Grit and water fly at the front of a slow spindle, 25 rpm at most. This part stays still, holds its two shaft seals (65 x 85 x 10) and keeps the worst of the spray from them. The spindle points anywhere from about level to 84° down.

Take the front end of the bearing housing as zero, plus toward the workpiece. The housing is 90 mm across from -21 to 0 and 91 behind that, as far as -34. An O-ring sits in it at -14 to -11. A 90 mm groove at -30 to -24 is there for screw tips.

The spindle's 65 mm seal seat runs from 3 to 26. A turning flange, 92 across, follows from 26 to 64, then a 62 mm arbor. The flange's first 16 mm are one piece with the spindle, so the part goes on and off over the spindle's rear end, with the spindle out of the housing and its front bearing off.

Keep within 120 mm diameter so that the head clears the tub's rim. It must come off for new seals. 24 a year.

One turned ring can do all three jobs: centre on the housing, hold the seals and carry a skirt. I turn it from S235 hollow bar, 100 mm outside and 115 long.

From the rear, a 90.1 bore slides over the housing's end and its O-ring. The mouth is opened to 91.1, with a cone between. The wider mouth matters in assembly: the edges of the tapped holes pass the O-ring without cutting it.

A 3 mm wide ledge with a 72 bore comes next, and the seals are pressed against it from the front, into 84.97.

The skirt has a 94 bore, 1 mm clear of the turning flange, and runs 17 mm past it. Water thrown off the flange lands inside the skirt and runs out, since the open end looks down at work.

Three M5 set screws reach into the housing's groove. They sit on the wet side of the O-ring, so their threads need no seal.

The part in CadQuery (millimetres):

```python
"""Seal sleeve. z runs along the spindle toward the workpiece; the housing's front end, the brief's zero, lies at z = 374."""

import cadquery as cq

FLANGE_U = 400
SPINDLE_SEAL = (65, 85, 10)
SPINDLE_SEAL_U = (377, 387)
NOSE_D = 92
HOUSING_D, HOUSING_FRONT_U = 91, 374
SLEEVE, SLEEVE_SCREWS, SLEEVE_SCREW_U = (100, 340, 455), (30, 150, 270), 347  # the screws lie on the wet side of the O-ring
EDGE = 0.8  # chamfer on each corner that stands out

sleeve_d, rear, front = SLEEVE
r = sleeve_d / 2
mouth_r = (HOUSING_D + 0.1) / 2  # its wider mouth takes the tapped holes past the O-ring
register_r = 90.1 / 2
lip_r = 72 / 2
seal_r = (SPINDLE_SEAL[1] - 0.03) / 2
skirt_r = (NOSE_D + 2) / 2
skirt_u = FLANGE_U - 2

# half section, (radius, z)
section = [
    (r - EDGE, rear),
    (r, rear + EDGE),
    (r, front - EDGE),
    (r - EDGE, front),
    (skirt_r + EDGE, front),
    (skirt_r, front - EDGE),
    (skirt_r, skirt_u),
    (seal_r + EDGE, skirt_u),
    (seal_r, skirt_u - EDGE),
    (seal_r, SPINDLE_SEAL_U[0]),
    (lip_r + EDGE, SPINDLE_SEAL_U[0]),
    (lip_r, SPINDLE_SEAL_U[0] - EDGE),
    (lip_r, HOUSING_FRONT_U + EDGE),
    (lip_r + EDGE, HOUSING_FRONT_U),
    (register_r, HOUSING_FRONT_U),
    (register_r, 356),
    (mouth_r, 354),
    (mouth_r, rear + EDGE),
    (mouth_r + EDGE, rear),
]

# fast on the housing: it holds the seals, and its skirt sheds water past the spindle's flange
sleeve = cq.Workplane("XZ").polyline(section).close().revolve(360, (0, 0), (0, 1))

screw_hole = cq.Workplane("YZ", origin=(0, 0, SLEEVE_SCREW_U)).circle(5 / 2).extrude(r)
for angle in SLEEVE_SCREWS:
    sleeve = sleeve.cut(screw_hole.rotate((0, 0, 0), (0, 0, 1), angle))

result = sleeve
```
